Twelve lithium cells, 21.3 mm across and 70.2 mm long, stand in two rows of six inside a sealed battery, and one identical frame is wanted for the bottom and the top of the pack, which makes 80,000 a year. Taking the cells' end face and the middle of the pack as datum, contact plates 34 mm wide are welded across both rows, and at (±45.4, 0) they leave 6.6 mm holes at the bottom and gaps of 8.7 mm between plates at the top; 4.5 mm beyond that face lies the case's floor, with 2.1 mm pegs at the same two places and two ledges, 3 mm high and 20.9 mm either side of the long middle line, to which the frame is bonded, or at the other end a circuit board held there by 2.9 mm screws. The frame must fit within 140.8 × 50.8 mm, keep neighbouring cells from touching, and not burn.

One shape has to serve both ends, so everything is symmetrical about the middle. It is injection moulded in flame-retardant PC-ABS.

The cells stand on a 22.7 mm pitch, which leaves 1.4 mm of air between them. Each sits 8 mm deep in a cup that narrows from 21.7 to 21.5 mm, with a small lead-in for loading. The cups merge into a frame 138 mm long.

The cups are open at the end face for welding. Only two lips, 1.5 mm thick, run along the outer edges and overlap each cell's end by about 3 mm. They stand 38 mm apart, so the 34 mm plates fit between them. Over the lips the frame measures 50.2 mm. At the bottom they stand on the floor's ledges, which take up the other 3 mm.

Two 6 mm posts rise 4.5 mm in the gaps between four cells. They pass through the plates' holes at the bottom, and between the plates at the top. Their bores take the board's screws at the top and the floor's pegs at the bottom.

CAD program (FreeCAD, mm):

```python
"""Cell holder."""

import math
import FreeCAD as App
import Part
from FreeCAD import Vector

SIDES = (1, -1)  # left, right
DRAFT, FINE = 1.0, 0.55  # the fine draft is for seats, bores and deep ribs
PILOT = {2.9: 2.3, 3.5: 2.8, 4.2: 3.3}  # core holes for the thread-forming screws
CELL_D = 21.3
CELL_PITCH = 22.7
CELLS = [((i - 2.5) * CELL_PITCH, s * CELL_PITCH / 2) for i in range(6) for s in SIDES]
HOLDER_FOOT = 4.5
GUARD_HOLES = [(-2 * CELL_PITCH, 0), (2 * CELL_PITCH, 0)]


def slope(degrees):
    return math.tan(math.radians(degrees))


def peg(d, z0, z1, at=(0, 0), draft=DRAFT, seam=0):
    """A round boss or hole, d across at z0, that narrows toward z1."""
    length = abs(z1 - z0)
    radii = [d / 2, d / 2 - length * slope(draft)]
    if z1 < z0:
        radii.reverse()
    cone = Part.makeCone(radii[0], radii[1], length)
    cone.rotate(Vector(0, 0, 0), Vector(0, 0, 1), seam)
    cone.translate(Vector(at[0], at[1], min(z0, z1)))
    return cone


def block(w, l, z0, z1, at=(0, 0), r=1):
    """A straight pad, w x l, with its upright edges rounded."""
    box = Part.makeBox(w, l, z1 - z0, Vector(at[0] - w / 2, at[1] - l / 2, z0))
    return box.makeFillet(r, [e for e in box.Edges if e.BoundBox.ZLength > (z1 - z0) / 2])


def turned(profile):
    """A profile of (r, z) points turned about z."""
    points = [Vector(r, 0, z) for r, z in profile]
    face = Part.Face(Part.makePolygon(points + points[:1]))
    return face.revolve(Vector(0, 0, 0), Vector(0, 0, 1), 360)


def lead_in(d, z, way, at=(0, 0), size=0.5):
    """The chamfer at the mouth of a hole that runs up (1) or down (-1) from z."""
    return peg(d + 2 * size, z, z + way * size * 1.2, at, 45)


def pilot(size, z0, z1, at=(0, 0)):
    """The core hole for a thread-forming screw, with its lead-in."""
    way, r = math.copysign(1, z1 - z0), PILOT[size] / 2 + 0.05
    hole = turned([(0, z0), (r + 0.4, z0), (r, z0 + way * 0.6), (r - abs(z1 - z0) * slope(FINE), z1), (0, z1)])
    return hole.translated(Vector(at[0], at[1], 0))


def make_cell_holder():
    """z = 0 is the cells' end face; two lips keep them there, and two posts carry the board."""
    # the seams of the outer walls lie where the pegs overlap, so that no wall is split
    solids = [peg(CELL_D + 3.2, 0, -8, at, seam=180 if at[0] > 0 else 0) for at in CELLS]
    solids += [block(6 * CELL_PITCH + 1.6, 6, 0, 1.5, (0, s * (CELL_PITCH - 0.6)), 1) for s in SIDES]
    solids += [peg(8.8, 0, -7, at, seam=45) for at in GUARD_HOLES]
    solids += [peg(6, 0, HOLDER_FOOT, at) for at in GUARD_HOLES]
    holder = solids[0].multiFuse(solids[1:]).removeSplitter()

    cuts = [peg(CELL_D + 0.4, -8, 0, at, FINE) for at in CELLS]
    cuts += [lead_in(CELL_D + 0.4, -8, 1, at, 0.25) for at in CELLS]
    cuts += [pilot(2.9, HOLDER_FOOT, -7, at) for at in GUARD_HOLES]
    return holder.cut(cuts).removeSplitter()


result = make_cell_holder()
Part.show(result)
```
